One shaft carries both legs of a 240 mm toy robot, and the legs swing on it by 15 degrees each way. Distances are along the shaft from the robot's middle.

- A plastic hip frame grips the shaft from -18.3 to +18.3 mm; it is pressed in from one end.
- A plastic thigh turns on each side, from 18.5 mm outward. Each thigh's bore is blind and ends at 39.5 mm. It bears near 18.5 and near the shaft's end.
- The bores will be made to suit the shaft.
- The legs are slid on last and must then stay on. The only access is a slot in the top of each thigh at 28.5 mm, 9.4 mm wide and 1.3 mm along the shaft.
- Worst load: 67 N sideways on one foot, 116 mm below the shaft. It must not stay bent.
- Indoor use, 100,000 a year.

The foot's pull bends the shaft with 67 x 116 = 7,770 N mm where it leaves the frame. At 5 mm diameter that is 7,770 / 12.3 = 630 MPa; at 4 mm it would be over 1,200. Plain soft wire yields well below either, so the pin is 5 mm of bolt steel 23MnB4, hardened and tempered to about 34 HRC, which gives a strength near 1,050 MPa.

It is 77 mm long, which leaves 1 mm to the floor of each blind bore. Both ends are chamfered by 0.5 mm to enter the frame and the thighs.

The access slots fit an E-clip, so a groove 4 mm across and 0.76 mm wide is cut at 28.5 mm on each side. It lies midway between the thigh's two bearings, where only about half the bending remains: roughly 3,900 / 6.3 = 620 MPa, nominally no worse than at the frame. The groove's sharp corners add to that and need a test.

The pin is cut and pointed from wire on a heading machine. That can't form the grooves, so they are turned next, while the steel is soft; then the pin is hardened, tempered and nickel plated.

The part in CadQuery (millimetres):

```python
"""Hip pin. It has a groove for a clip in each thigh. It is drawn along z from one end; the robot's middle lies at z = 38.5."""

import cadquery as cq

THIGH_Y = 28.5  # from the robot's middle to each clip
HIP_D, HIP_PIN_L = 5, 77  # one hardened pin carries both thighs, each on two bearings 19 apart
CLIP_GROOVE = 4
CLIP_T = 0.7


def steel_pin(d, length):
    """From z = 0 to its length."""
    return cq.Workplane("XY").circle(d / 2).extrude(length).faces("<Z or >Z").chamfer(d / 10)


CLIP_GROOVES = [(HIP_PIN_L / 2 + way * THIGH_Y - CLIP_T / 2 - 0.03, HIP_PIN_L / 2 + way * THIGH_Y + CLIP_T / 2 + 0.03) for way in (1, -1)]

pin = steel_pin(HIP_D, HIP_PIN_L)
for start, end in CLIP_GROOVES:
    pin = pin.cut(cq.Workplane("XY", origin=(0, 0, start)).circle((HIP_D + 1) / 2).circle(CLIP_GROOVE / 2).extrude(end - start))

result = pin
```
